The shaft of a hand-worked outdoor disconnector turns 55°, and this part ends its travel both ways. Datum: the shaft's axis, seen from the right, with angles anticlockwise from the rear. The shaft is 25 mm thick and opens clockwise. The part is carried on the end of a steel hub 34 mm across. Two fixed pins of 10 mm stand 30 mm from the axis, at 145.7° (closed) and −115.7° (open). They stand 9 mm out from a wall, and the part's near face may run up to 2.5 mm off that wall. A 12 mm rod passes parallel to the shaft, 27.8 mm from its axis at 210°. A hard pull on the handle gives 77 N m, and one arm may have to take it all. With two on each disconnector, 2,000 are needed a year.

Two stops at fixed angles make a flat shape with two prongs, laser-cut from S235 plate and welded to the hub.

Each prong is 16 mm wide. Its flank meets a pin when their centre lines are 8 + 5 = 13 mm apart, which at 30 mm radius is 25.7°. That puts the prongs at 120° and −35°; the second reaches −90° after the 55° turn and meets its pin there.

The flank touches 27 mm from the axis, so 77 N m becomes 2.9 kN. It acts 7 mm outside the central disc and bends the prong with 20 N m. At 6 mm thick that is 78 MPa. The arm then ends at most 8.5 mm from the wall, inside the pins' 9 mm.

The disc is 40 mm across. It leaves a 3 mm ledge round the hub for the weld, and clears the passing rod by 1.8 mm. The 25.4 mm hole keeps the arm off the shaft.

The part in CadQuery (millimetres):

```python
"""Stop arm."""

import cadquery as cq

SWITCH_SHAFT_D = 25
HUB_D = 34
STOP_PRONGS = [(120, 46), (-35, 32)]
STOP_PRONG_WIDE = 16
STOP_THICK = 6


def web(reach, angle, wide, thick):
    """Two eyes joined by their tangents: the arm of a lever."""
    return (
        cq.Workplane("XY")
        .center(reach / 2, 0)
        .slot2D(reach + wide, wide)
        .extrude(thick)
        .rotate((0, 0, 0), (0, 0, 1), angle)
    )


arm = cq.Workplane("XY").circle(HUB_D / 2 + 3).extrude(STOP_THICK)
for angle, reach in STOP_PRONGS:
    arm = arm.union(web(reach, angle, STOP_PRONG_WIDE, STOP_THICK))

arm = arm.cut(cq.Workplane("XY").circle((SWITCH_SHAFT_D + 0.4) / 2).extrude(STOP_THICK))

result = arm
```
